Design the support under the cooler pack of a heavy container handler. Datum: the middle of the machine, at ground level. The cooler's base is 990 wide and 200 deep and must sit 800 up. It has four M12 threads in its underside, 400 either side of the middle and 60 ahead of and behind its own centre line.

To the left and right stand the frame's side plates, with their inner faces 520 from the middle. They can take its load. The cooler weighs about 150 kg filled, and the yard's rail crossings can treble that for a moment. The cooler is changed from time to time with the frame in place, and its fixings can be reached only from below. We build 400 machines a year.

A flat shelf from side plate to side plate is the shortest way to carry this load, so the part is a plain strip of S355, 1,040 by 240, welded in at both ends with its top face 800 up.

At three times its weight the cooler gives 150 × 9.81 × 3 = 4.4 kN. Taken as a simple beam, the strip sees 4.4 × 1.04 / 8 = 0.57 kN m. With a thickness of 20 its section modulus is 16,000 mm³, which makes 36 MPa. That leaves room for fatigue at the end welds without a fold or a rib.

The depth of 240 gives the cooler's base 20 of support to spare at front and rear. Four holes of 13.5 let M12 bolts come up from below and allow for some weld distortion. It is cut from plate and painted with the frame.

CAD program (CadQuery, mm):

```python
"""Cooler bearer. The origin is the middle of the strip, 790 above the ground and on the cooler's centre line."""

import cadquery as cq

CLEAR = {3: 3.2, 4: 4.5, 6: 6.6, 8: 9, 10: 11, 12: 13.5, 16: 17.5, 20: 22, 24: 25}


def grid(us, vs):
    return [(u, v) for u in us for v in vs]


def plus_minus(value):
    return value, -value


BEAM_IN = 520
FRAME_T = 20
COOLER_BOLTS = grid(plus_minus(400), plus_minus(60))

result = (
    cq.Workplane("XY")
    .box(2 * BEAM_IN, 240, FRAME_T)
    .faces(">Z")
    .workplane(origin=(0, 0, 0))
    .pushPoints(COOLER_BOLTS)
    .hole(CLEAR[12])
)
```
